Toothed ring for a ratchet T-handle. A plastic handle is moulded round it, and it turns on a steel hub. Datum: the ring's lower end, resting on the hub's shoulder.

Hub: a 24.05 mm journal up to 2.95 mm, then a 21.85 mm barrel. A circlip on the barrel, 16.55 mm up, keeps the ring on. The pawl stands between 4.05 and 11.85 mm up; either of its two teeth, an 80° corner, can reach out to 11.95 mm from the axis.

The handle delivers up to 8 N·m in both directions, about 690 N on a single tooth. Lost motion must stay under 15° a stroke, play included. Keep the outside under 30 mm, so that the plastic round it is thick enough. The ring must neither turn nor creep along in the plastic.

Greased for life, 8,000 a year.

Lost motion decides the teeth: 24 would already use the whole 15°, so there are 36, at 10°. Their 80° gaps are symmetrical and 0.85 mm deep from a 22.3 mm bore. The pawl loads a tooth 1.84 mm thick at its root over 7.8 mm, which gives about 48 MPa in shear.

The ring runs on two plain lands, 24.2 mm below and 22 mm above, each with 0.15 mm of play. The tooth tips stay clear of the barrel.

Because the upper land closes that end, the teeth are broached blind from the wide lower end. A groove of 24.4 mm, 1.5 mm wide, takes the chips.

Outside, a 28 mm band is knurled against turning. Both ends step down to 26.5 mm for 2 mm, so the plastic locks it lengthwise.

It is turned from 42CrMo4 tube and hardened to 45 HRC after broaching.

The part in CadQuery (millimetres):

```python
"""Ratchet ring. The teeth are broached from the wide end, into a chip groove under the top land."""

from math import radians, tan
import cadquery as cq

TEETH, RING_BORE, TOOTH_DEPTH, GAP_APEX, FLANK = 36, 22.3, 0.85, 12.15, 40
RING_L = 16.3
RING_D = 28
RING_END_D = 26.5
RING_END_L = 2
LOW_LAND_D, LOW_LAND_L, TOP_LAND_D, TOP_LAND_L, CHIP_D, CHIP_W, RING_EDGE = 24.2, 3.5, 22, 2.7, 24.4, 1.5, 0.3


def turned(outline):
    """A solid of revolution about z."""
    return outline.close().revolve(360, (0, 0, 0), (0, 1, 0))


def tooth_gap():
    """Corners of one gap in the ratchet ring, on +x."""
    half = [(x, (GAP_APEX - x) * tan(radians(FLANK))) for x in (RING_BORE / 2 - 0.05, RING_BORE / 2 + TOOTH_DEPTH)]
    return [(x, -y) for x, y in half] + half[::-1]


def ring_body():
    """The ring's outside; its band is knurled, to key into the handle."""
    end, r, top = RING_END_D / 2, RING_D / 2, RING_L - RING_END_L
    return turned(
        cq.Workplane("XZ")
        .lineTo(end, 0)
        .lineTo(end, RING_END_L - 0.4)
        .tangentArcPoint((end + 0.4, RING_END_L), relative=False)
        .lineTo(r, RING_END_L)
        .lineTo(r, top)
        .lineTo(end, top)
        .lineTo(end, RING_L)
        .lineTo(0, RING_L)
    )


low, tips, land, chip, top = LOW_LAND_D / 2, RING_BORE / 2, TOP_LAND_D / 2, CHIP_D / 2, RING_L - TOP_LAND_L
bore = turned(cq.Workplane("XZ").polyline([
    (0, 0), (low + RING_EDGE, 0), (low, RING_EDGE), (low, LOW_LAND_L), (tips, LOW_LAND_L), (tips, top - CHIP_W), (chip, top - CHIP_W),
    (chip, top), (land, top), (land, RING_L - RING_EDGE), (land + RING_EDGE, RING_L), (0, RING_L)]))

gap = cq.Workplane("XY").polyline(tooth_gap()).close().extrude(top - CHIP_W).val()
gaps = cq.Workplane("XY").polarArray(0, 0, 360, TEETH).eachpoint(lambda loc: gap.moved(loc))

result = ring_body().cut(bore).cut(gaps)
```
